Two identical gears, one after the other, slow the drive of a camera winder, so 200,000 are needed a year. Requirements, with heights in mm from the gear's lower end:
- Runs on a fixed, hardened 2 mm axle, between sleeves 4 mm across that stand 6.5 apart.
- Driven by a 12-tooth pinion, module 0.5, 20 degrees, shift +0.3, at 12 mm centres. This covers 0 to 2.6 in both places.
- Drives, in the first place, a 36-tooth wheel at 12 mm centres, lying at 2.5 to 4.6; in the second, a 42-tooth wheel at 13.5 mm centres, lying at 3.4 to 6.4. Both have shift -0.3.
- Worst load: 22 N at the teeth of the 42-tooth wheel.
- Up to about 1,200 rpm, in short bursts; no service.
- The maker cuts no gear teeth.

One gear has to serve both places, so its 12-tooth pinion is 4.2 mm long and reaches either wheel. The 36-tooth wheel below it is 2.1 mm thick, which keeps it 0.4 mm under the next wheel. The whole is 6.3 mm long and has 0.2 mm of end play.

With no gear cutting, I press it in steel powder, pinion down on two lower punches, and sinter it. The pinion's shift of +0.3 avoids undercut at 12 teeth and leaves 1.5 mm of wall between root and bore, enough for the powder to fill.

At the last wheel 2.9 mm of tooth is engaged: 22 / (2.9 x 0.5 x 0.3) is about 50 MPa at the root, which is light. The bore is sized to 2.04 mm by pressing a polished pin through it, since a reamer would smear its pores shut. The pores are then filled with oil, so the gear is its own bearing. The flanks stay soft, and a life test has to confirm them.

The part in FreeCAD (millimetres):

```python
"""Double gear."""

import FreeCAD as App
import Part
from FreeCAD import Vector
from math import acos, cos, pi, radians, sin, tan

PILLAR = 18
MODULE = 0.5
SHIFT = 0.3
BACKLASH = 0.05
ROOT_FILLET = 0.1
PINION = 12
WHEEL = 36
GEAR_BORE = 2.04
FACE = 2.1
SHORT, LONG = 4.5, 7  # one of each on a double gear's axle
GEAR_L = PILLAR - SHORT - LONG - 0.2


def flank(teeth, shift):
    """One flank of a 20 degree involute tooth that lies along +x, from its filleted root to the tip."""
    angle, pitch = radians(20), MODULE * teeth / 2
    base, root, tip = pitch * cos(angle), pitch + MODULE * (shift - 1.25), pitch + MODULE * (shift + 1)
    half = (pi / 2 + 2 * shift * tan(angle) - BACKLASH / MODULE) / teeth + tan(angle) - angle
    points = []
    for k in range(7):
        r = root + (tip - root) * k / 6
        roll = acos(min(base / r, 1))
        side = half - tan(roll) + roll + (0 if k else ROOT_FILLET / r)
        points.append((r * cos(side), r * sin(side)))
    return points


def turned(points, angle):
    return [Vector(x * cos(angle) - y * sin(angle), x * sin(angle) + y * cos(angle), 0) for x, y in points]


def spline(points):
    curve = Part.BSplineCurve()
    curve.interpolate(points)
    return curve.toShape()


def spur(teeth):
    """Pinions have a tooth on +x, wheels a gap."""
    shift = SHIFT if teeth == PINION else -SHIFT
    root = MODULE * (teeth / 2 + shift - 1.25)
    side = flank(teeth, shift)
    other = [(x, -y) for x, y in side]
    step = 2 * pi / teeth
    start = 0 if teeth == PINION else step / 2
    edges = []
    for k in range(teeth):
        angle = start + k * step
        right, left = turned(other, angle), turned(side, angle)
        middle = turned([(root, 0)], angle + step / 2)[0]
        following = turned(other, angle + step)[0]
        edges += [
            spline(right),
            Part.LineSegment(right[-1], left[-1]).toShape(),
            spline(left[::-1]),
            Part.Arc(left[0], middle, following).toShape(),
        ]
    return Part.Face(Part.Wire(edges))


def teeth_between(teeth, z0, z1):
    return spur(teeth).extrude(Vector(0, 0, z1 - z0)).translated(Vector(0, 0, z0))


gear = teeth_between(WHEEL, 0, FACE).fuse(teeth_between(PINION, FACE, GEAR_L))
bore = Part.makeCylinder(GEAR_BORE / 2, GEAR_L + 2, Vector(0, 0, -1))
result = gear.cut(bore)
Part.show(result)
```
